A spring balancer pulls on a robot's lower arm. Its rod ends in an eye that swings on a fixed pin on the turret. Design that eye.

- Pull: 5.2 to 13.4 kN along the rod, once or more per cycle, while the eye swings through up to 146°.
- Rod: 40 mm, with a 60 mm long M20 stud screwed 30 mm into its end. The rod's end face must come no farther than 90 mm from the pin's axis: when the arm stands upright, the end plate of the balancer's barrel comes within 92 mm of that axis.
- Pin: 30 mm, with a pair of 32006 bearings. Cups and the ring between them are 55 mm across and 30 mm long together. They go in from the side away from the turret.
- On the turret's side a 52 mm seal, 7 mm wide.
- Cap: 82 mm across, four M5 screws on a 67 mm circle. Its spigot reaches 7 mm into the eye and bears on the outer cup.
- Along the pin, from the turret's face: the eye begins at 4 mm, the inner cup at 17 mm, and the rod's axis lies at 29 mm.
- The eye may be up to 55 mm wide along the pin.
- Outdoors never; dust always. 200 a year.

The eye is a bearing housing with a threaded shank. At 200 a year I cast it in ductile iron in a sand mould, split through the middle, and machine the fits.

The cap and its screw threads set the outside, not the pull. The boss is 90 mm across and 50 mm wide. Round the 55 mm seat the 40 mm thick body still offers (94 − 55) × 40 = 1,560 mm², so 13.4 kN gives 9 MPa.

The cups' seat is bored 37 mm deep from the cap's side and stops at a shoulder, where the bore narrows to 52 mm. The seal goes into that bore from the other side.

The shank's end is milled flat 87 mm from the pin's axis and tapped M20, 32 mm deep, for the stud's free 30 mm. This length leaves about 19 mm of iron between the drilled hole's tip and the bearing bore.

The model, in OpenSCAD:

```openscad
// Rod eye. The pin's axis is z, from the eye's middle away from the turret; the rod lies toward -x.

$fn = 144;
eps = 0.01;

DRAFT = 1.2;  // degrees, sand castings
BOSS_DRAFT = 2;
STOCK = 3;  // on cast faces that are machined
LEAD = 0.8;  // lead-in chamfers
PITCH = [[3, 0.5], [4, 0.7], [5, 0.8], [6, 1], [8, 1.25], [10, 1.5], [12, 1.75], [14, 2], [16, 2], [20, 2.5], [24, 3]];

GAP = 4;  // between two links at a pivot
N7 = [-0.039, -0.009];

// matched 32006 pair, back to back, overhung
OUTER = 55;
WIDTH = 17;
CUP = 13;
SPACER_L = 13;
SEAL_D = 52;
EYE = 50;
CAP_D = 82;
SCREW = 5;
SCREW_CIRCLE = 67;

LINK_HALF = 20;
EYE_L = 87;
EYE_R = 47;
CORNER_R = 6;
EDGE_R = 3;
BOSS_D = 90;
ROD_THREAD = 20;
ROD_THREAD_L = 32;

// The middle of the seat's limits.
cup_seat = round(100 * (OUTER + (N7[0] + N7[1]) / 2)) / 100;
// A cup's thin face lies so far behind the back of its cone; the cage turns there.
cup_inset = WIDTH - CUP;
deep = EYE + GAP - SPACER_L - cup_inset;

// A round corner of the slab, r at the parting, drafted both ways, its far edges rounded.
module slab_corner(r, half, edge) {
    centre = r - (half - edge) * tan(DRAFT) - edge / cos(DRAFT);
    steps = 16;
    rounding = [for (k = [0 : steps])
        let (a = DRAFT + (90 - DRAFT) * k / steps)
        [centre + edge * cos(a), half - edge + edge * sin(a)]];
    rotate_extrude()
        polygon(concat(
            [[0, -half]],
            [for (k = [steps : -1 : 0]) [rounding[k][0], -rounding[k][1]]],
            [[r, 0]],
            rounding,
            [[0, half]]));
}

module slab() {
    hull() {
        slab_corner(EYE_R, LINK_HALF, EDGE_R);
        for (side = [-1, 1])
            translate([-EYE_L - STOCK + CORNER_R, side * (EYE_R - CORNER_R), 0])
                slab_corner(CORNER_R, LINK_HALF, EDGE_R);
    }
}

// A round cast boss, d across at the parting.
module boss(d, half) {
    for (side = [0, 1])
        mirror([0, 0, side])
            translate([0, 0, -eps])
                cylinder(h = half + eps,
                         r1 = d / 2 + eps * tan(BOSS_DRAFT),
                         r2 = d / 2 - half * tan(BOSS_DRAFT));
}

// A seat below z = 0, with its lead-in.
module seat(d, depth) {
    r = d / 2;
    rotate_extrude()
        polygon([[0, eps], [r + LEAD, eps], [r + LEAD, 0], [r, -LEAD], [r, -depth], [0, -depth]]);
}

// A tapped hole below z = 0, drilled on past its thread.
module tap(size, depth) {
    r = size / 2;
    pitch = lookup(size, PITCH);
    core = r - pitch / 2;
    floor_z = -depth - 2 * pitch;
    rotate_extrude()
        polygon([[0, eps], [r, eps], [r, -depth], [core, -depth], [core, floor_z],
                 [0, floor_z - core * tan(20)]]);
}

module rod_eye_form() {
    slab();
    boss(BOSS_D, EYE / 2 + STOCK);
}

// An overhung pivot's eye: the cups' seat and the cap's threads from one side, the seal's seat from the other.
module eye_cuts() {
    for (side = [0, 1])
        mirror([0, 0, side])
            translate([0, 0, EYE / 2])
                cylinder(h = 9, d = CAP_D + 16);
    translate([0, 0, EYE / 2])
        seat(cup_seat, deep);
    translate([0, 0, -EYE / 2])
        rotate([180, 0, 0])
            seat(SEAL_D, EYE - deep + 1);
    for (a = [45 : 90 : 315])
        rotate([0, 0, a])
            translate([SCREW_CIRCLE / 2, 0, EYE / 2])
                tap(SCREW, 2 * SCREW + 2);
}

module rod_cuts() {
    translate([-EYE_L - 9, -55, -30])
        cube([9, 110, 60]);
    translate([-EYE_L, 0, 0])
        rotate([0, -90, 0])
            tap(ROD_THREAD, ROD_THREAD_L);
}

difference() {
    rod_eye_form();
    eye_cuts();
    rod_cuts();
}
```
